We need the main tube of a youth bicycle's frame, between the seat tube and the head tube. All three axes lie in the bicycle's middle plane.

Measured from the seat tube's axis, the head tube's axis is 482 mm away along this part. The seat tube is 34 mm round steel and stands at 78.5 degrees to the part, measured from its upper end. The head tube is 35 mm round steel, at 80.5 degrees measured from its lower end. A 10 mm steel post for the chain guard stands square on the part's right side, 68 mm from the seat tube's axis.

The rider can pull back 250 N on each grip. If this part took all of it, the bending in the middle plane would be 276 N m at the head tube and 391 N m at the seat tube. It must not yield. Expect rain. Quantity: 20,000 a year.

The bending lies in one plane, so the tube should be deeper than it is wide. I choose a flat oval of S355, 40 mm deep, 28 mm wide and 1.5 mm thick. Its section modulus is about 1,430 mm³, so 391 N m gives 274 MPa against a yield of 355 MPa. A round tube of 28 x 1.5 mm has 785 mm³ and would reach about 500 MPa.

The width comes from the joints. At 28 mm, the tube is narrower than both the 34 mm seat tube and the 35 mm head tube, so each notched end closes all round on its mate.

The oval's flanks are flat for 12 mm of their height, which gives the 10 mm guard post a square seat without a notch.

The tube is sawn to length, notched at both ends with a hole saw, arc-welded in the frame jig and powder-coated with the frame.

CAD program (CadQuery, mm):

```python
"""Down tube."""

from math import cos, radians, sin
import cadquery as cq


def slant(angle):
    """A direction in the side view: 0 is to the rear, 90 up."""
    return cq.Vector(cos(radians(angle)), 0, sin(radians(angle)))


FRONT_R = 250
HEAD_ANGLE, RAKE, FRONT_AXLE = 71, 40, cq.Vector(-560, 0, FRONT_R)
STEER_ORIGIN = FRONT_AXLE + slant(HEAD_ANGLE - 90) * RAKE
HEAD_FOOT = 296
HEAD_TOP = 464
BB = cq.Vector(0, 0, 289)
SEAT_ANGLE = 73
SEAT_WAY, HEAD_WAY = slant(SEAT_ANGLE), slant(HEAD_ANGLE)
# start, end, diameter
HEAD_TUBE = (STEER_ORIGIN + HEAD_WAY * HEAD_FOOT, STEER_ORIGIN + HEAD_WAY * HEAD_TOP, 35)
SEAT_TUBE = (BB, BB + SEAT_WAY * 352, 34)
DOWN_TUBE_START, DOWN_TUBE_END = BB + SEAT_WAY * 51, STEER_ORIGIN + HEAD_WAY * 350
DOWN_TUBE_D, DOWN_TUBE_WALL, DOWN_TUBE_H = 28, 1.5, 40  # flat oval, narrower than both its mates

# Where the tube lies: z along it, x outward
way = DOWN_TUBE_END - DOWN_TUBE_START
seat = cq.Plane(origin=DOWN_TUBE_START, xDir=cq.Vector(0, 1, 0), normal=way)


def mate_cutter(start, end, d):
    """A mating tube, solid and overlong, in the tube's own coordinates."""
    foot, top = seat.toLocalCoords(start), seat.toLocalCoords(end)
    axis = top - foot
    return (
        cq.Workplane(cq.Plane(origin=foot, normal=axis))
        .circle(d / 2)
        .extrude(1.5 * axis.Length, both=True)
    )


blank = (
    cq.Workplane("XY")
    .slot2D(DOWN_TUBE_H, DOWN_TUBE_D, 90)
    .slot2D(DOWN_TUBE_H - 2 * DOWN_TUBE_WALL, DOWN_TUBE_D - 2 * DOWN_TUBE_WALL, 90)
    .extrude(way.Length)
)

# Notched to sit on its mates
result = blank.cut(mate_cutter(*SEAT_TUBE)).cut(mate_cutter(*HEAD_TUBE))
```
